Three slotted light sensors on a stage's base tell where a carriage stands. This part, fixed under the carriage, interrupts their beams. Datum: carriage centre at mid travel, base top z 0, x along the travel.

- Fixing: two M1.6 screws from below at (0, −17.8) and (8, −17.8) mm, in a face at z 3.5 that runs from y −20 to −15.7 and x −20 to 20.
- Sensors: slots centred on y −24.2, 1.4 mm wide, open from z 0 to 2.4; beams at x −12.5 (origin), −4.5 (far limit) and 3.5 (near limit).
- Origin dark from −2.2 mm of travel up to the far stop at +6.5.
- Far limit dark from +5.8, near limit from −5.8 on to the stop at −6.5.
- It must be adjustable, and come out sideways toward −y, together with the sensors, without removing its screws.
- 600 a year, indoors.

The switching points fix the blades. A long one from x −20 to −10.3 shades the origin sensor from −2.2 mm onward and reaches the far limit's beam after 5.8 mm. A short one from 9.3 to 12.3 reaches the near limit's beam after 5.8 mm the other way and still covers it at the stop.

Both are bent down from one strip of 0.5 mm DC01 steel, laser-cut and blackened. The bends lie on one line, so a single brake stroke makes them. In the 1.4 mm slot the sheet has 0.45 mm on each side. The blades end 3 mm below the carriage, 0.5 mm above the slots' floors.

The foot is 4.2 mm wide, to suit the narrow face. Its two 2.2 mm slots are open toward the carriage's middle. With the screws slackened, the flag shifts 0.3 mm either way for setting, or slides straight out together with the sensors.

The part in CadQuery (millimetres):

```python
"""Flag. Hangs under the carriage and dips into the sensors' slots.
The origin is on the carriage's underside at the first screw: (0, -17.8, 3.5) from the brief's datum, axes alike."""

import cadquery as cq

CLEAR = {1.6: 1.8, 2: 2.4, 3: 3.4, 4: 4.5, 6: 6.6}
BLOCK = 40
LIMIT = 5.8  # each way, to the limit sensors
SENSOR_X, SENSOR_Y, SENSOR_PITCH = -4.5, -24.2, 8
FLAG_T, FLAG_R, FLAG_DROP, FLAG_FOOT_W, FLAG_TOOTH = 0.5, 0.5, 3, 4.2, 3
FLAG_END = SENSOR_X + SENSOR_PITCH + LIMIT + FLAG_TOOTH
FLAG_BLADES = [(-BLOCK / 2, SENSOR_X - LIMIT), (FLAG_END - FLAG_TOOTH, FLAG_END)]
FLAG_Y = -17.8
FLAG_SCREWS, FLAG_FORK = [(0, FLAG_Y), (8, FLAG_Y)], 2.2

blade = SENSOR_Y - FLAG_Y
bend = FLAG_R + FLAG_T

flag = cq.Workplane("XY", origin=(-BLOCK / 2, -BLOCK / 2 - FLAG_Y, -FLAG_T)).box(
    BLOCK / 2 + FLAG_END, FLAG_FOOT_W, FLAG_T, centered=False
)

for start, end in FLAG_BLADES:
    side = (
        cq.Workplane("YZ", origin=(start, 0, 0))
        .lineTo(blade - FLAG_T / 2 + bend, 0)
        .tangentArcPoint((-bend, -bend))
        .lineTo(blade - FLAG_T / 2, -FLAG_DROP)
        .lineTo(blade + FLAG_T / 2, -FLAG_DROP)
        .lineTo(blade + FLAG_T / 2, -bend)
        .tangentArcPoint((FLAG_R, FLAG_R))
        .lineTo(0, -FLAG_T)
        .close()
        .extrude(end - start)
    )
    flag = flag.union(side)

forks = (
    cq.Workplane("XY", origin=(0, 0, -FLAG_T))
    .pushPoints([(x, -CLEAR[1.6] / 2) for x, _ in FLAG_SCREWS])
    .box(FLAG_FORK, FLAG_FOOT_W, FLAG_T, centered=(True, False, False))
    .edges("|Z")
    .fillet(FLAG_R)
)

result = flag.cut(forks)
```
